A 90 x 50 mm controller board rides on the side plate of a laser engraver's gantry with its parts facing the plate, where wheel-axle heads stand 3.8 mm proud and belt dust collects, so a barrier is wanted between them. It is held between 5 mm long M3 standoffs on each side, at (-41, -20), (-41, 4), (32, -12) and (32, 4) from the board's centre. Most parts are about 4 mm high and the cable sockets 4.8 mm, but a power jack 9 mm wide, 14.5 mm long and 11 mm high sits on the top edge at x = -38, two 6.3 mm capacitors at (-18, 6.8) and (31.5, -4) are taller than the standoffs, and a switch's terminals begin at x = 39; 3,000 a year.

The jack sets the thickness. It is 11 mm high and the standoffs add up to 10 mm, so a 1.5 mm sheet leaves 0.5 mm between jack and side plate. With a 1 mm sheet they would touch. The sheet is grey cast acrylic, an insulator, cut by laser in one pass with no tooling.

The outline follows the board on three sides and stops at x = 37, 2 mm short of the switch's terminals. One upper corner is cut away to leave 1 mm round the jack. The two capacitors stand through 7.3 mm holes, 0.5 mm clear all round, and four 3.4 mm holes take the M3 screws.

On its standoffs the guard clears the cable sockets by 0.2 mm on one side and the axle heads by 1.2 mm on the other. It carries only the squeeze of the four screws, which passes through it from standoff to standoff.

The model, in build123d:

```python
"""Controller guard. It shields the controller's parts from the axle heads and the belt's dust; the jack and the bulk capacitors stand through it."""

from build123d import *

DIE_R = 0.4
PLATE_R = 2
M3_CLEAR = 3.4
CONTROLLER = (90, 50)
CONTROLLER_HOLES = [(-41, -20), (-41, 4), (32, -12), (32, 4)]  # M3 screws, from the board's centre
GUARD_T = 1.5
GUARD_REAR, GUARD_CLEAR = 37, 1  # it ends short of the Y switch, and clears the tall parts
BULK_CAPS, BULK_CAP_D = ((-18, 6.8), (31.5, -4)), 6.3
JACK_X, JACK = -38, (9, 14.5, 11)  # DC socket 5.5 x 2.5 on the top edge: width, length, height


def outline(corners):
    """A face from corners (x, y) or (x, y, radius)."""
    with BuildSketch() as sketch:
        Polygon(*[c[:2] for c in corners], align=None)
        for r in sorted({c[2] for c in corners if len(c) > 2}):
            spots = [Vector(c[:2]) for c in corners if c[2:] == (r,)]
            fillet([v for v in sketch.vertices() if any((Vector(v) - s).length < 1e-6 for s in spots)], r)
    face = sketch.face()
    return face if face.normal_at().Z > 0 else -face


left, top = -CONTROLLER[0] / 2, CONTROLLER[1] / 2
step_x, step_y = JACK_X + JACK[0] / 2 + GUARD_CLEAR, top - JACK[1] - GUARD_CLEAR
with BuildPart() as guard:
    with BuildSketch():
        add(outline([(left, -top, PLATE_R), (GUARD_REAR, -top, PLATE_R), (GUARD_REAR, top, PLATE_R), (step_x, top, PLATE_R), (step_x, step_y, DIE_R), (left, step_y, PLATE_R)]))
        with Locations(*CONTROLLER_HOLES):
            Circle(M3_CLEAR / 2, mode=Mode.SUBTRACT)
        with Locations(*BULK_CAPS):
            Circle((BULK_CAP_D + GUARD_CLEAR) / 2, mode=Mode.SUBTRACT)
    extrude(amount=GUARD_T)

result = guard.part
```
